An optical encoder reads a disc across 0.3 mm. The disc's height varies from motor to motor by up to 0.3 mm either way, and this piece makes up the difference under the carrier of the read head.

- Below: a flat aluminium face inside a rim of 62 bore, 2.5 high. Three screw heads, 5.5 across, stand 2 mm out of the face at radius 23.3, at 90°, 210° and 330°; the piece must lie clear of them.
- Above: the plastic carrier's foot, a wall 61.1 outside and about 57 inside, with three round posts about 7.2 across at radius 26.5, at 60°, 180° and 310°.
- An M3 screw runs down through each post into the face below, and clamps the lot.
- Before clamping, the carrier slides up to 0.45 mm in any direction and must stay supported.
- The middle must stay open: the piece is lowered over a fitted hub, 24 across.
- Dry, closed space, warm from the motor.
- Nominal height 0.5 mm; 30,000 a year.

The height is known only once the disc's hub is tight, so the shim comes in a range from 0.2 to 0.8 mm, with 0.5 as the middle one. One die can pierce and blank them from shim strip. Stainless 304 keeps its thickness without plating, which would add its own scatter to a 0.3 mm gap.

The outside is 61.7, so it drops into the rim with 0.15 mm to spare all round. The ring's bore is 54: when the carrier slides 0.45 mm, at least 1.6 mm of its 1.9 mm wall still stands on steel. The screw heads in the face reach out to radius 26.05, so the ring clears them by 0.95 mm, or 0.8 mm when it lies hard against the rim.

Screw force comes down through the posts, so each has a lobe 7.4 mm across under it. Without the lobes the posts would overhang the ring and bend the carrier when tightened. The 3.4 mm screw holes allow more play than the rim does, so the shim never binds on the screws. R1 fillets join lobes and ring.

CAD program (OpenSCAD, mm):

```openscad
// Gap shim. Lies in the rear bracket's rim, under the carrier.

$fn = 192;

RIM_BORE = 62;
POST_R = 26.5;
POST_ANGLES = [60, 180, 310];  // uneven, so that the encoder fits one way only
M3_CLEAR = 3.4;
SHIM_T = 0.5;  // chosen from 0.2 to 0.8 to the gauged height of the hub, it sets the gap between disc and grating
SHIM_D = RIM_BORE - 0.3;
SHIM_BORE = 54;
POST_D = 7.4;
FILLET_R = 1;

function polar(r, angle) = [r * cos(angle), r * sin(angle)];

POSTS = [for (a = POST_ANGLES) polar(POST_R, a)];

// Inside the carrier's wall, less a lobe under each post.
module shim_opening() {
    offset(r = FILLET_R) offset(delta = -FILLET_R)
        difference() {
            circle(d = SHIM_BORE);
            for (p = POSTS) translate(p) circle(d = POST_D);
        }
}

module shim() {
    linear_extrude(SHIM_T)
        difference() {
            circle(d = SHIM_D);
            shim_opening();
            for (p = POSTS) translate(p) circle(d = M3_CLEAR);
        }
}

shim();
```
